A sheet-metal sun shade stands above two camera pods on short supports, two on each pod, so that air can flow underneath. We need 400 a year.

The support rests on a pod's 3 mm aluminium lid and carries the 2 mm shade, whose underside is 20.7 mm above the lid. Both have 4.5 mm holes on the support's axis, and a screw enters from each side: 7 mm deep from below, 6 mm from above. The shade is flat only over a strip 14 mm wide; beside it the sheet curves down.

Somebody pushing the shade sideways with 100 N loads each support with 25 N at its upper end. It stands in rain and full sun, next to white-painted parts.

A plain round post is enough. I turn it from 6061-T6 bar, 12 mm across, so it stays inside the 14 mm flat strip and the shade can't rock on a curve.

It is 20.7 long and tapped M4 right through. One thread serves both screws, and there is no blind hole to hold chips. The screws use 13 mm of the length, so they never meet.

Sideways, 25 N × 20.7 mm make 0.5 N m. On a 12 mm bar with a 4 mm hole that is about 3 MPa, so strength doesn't decide the diameter; the seat does.

Both ends have 0.3 chamfers, which keep burrs from lifting the post off the lid. It is painted white like its neighbours.

CAD program (CadQuery, mm):

```python
"""Shield post."""

import math
import cadquery as cq

POD_Z = (-35, 77)
SHIELD_T = 2
SHIELD_Z = 80
SHIELD_BEND = 26
SHIELD_R = (40, 120)
SHIELD_FLATS = (3, 14, 10)
SHIELD_RISE = (sum(SHIELD_R) + SHIELD_T) * (1 - math.cos(math.radians(SHIELD_BEND))) + SHIELD_FLATS[0] * math.sin(math.radians(SHIELD_BEND))
POST_H = SHIELD_Z + SHIELD_RISE - POD_Z[1]

result = (
    cq.Workplane("XY")
    .circle(12 / 2)
    .extrude(POST_H)
    .faces("<Z or >Z")
    .edges()
    .chamfer(0.3)
    .faces(">Z")
    .workplane()
    .hole(4)
)
```
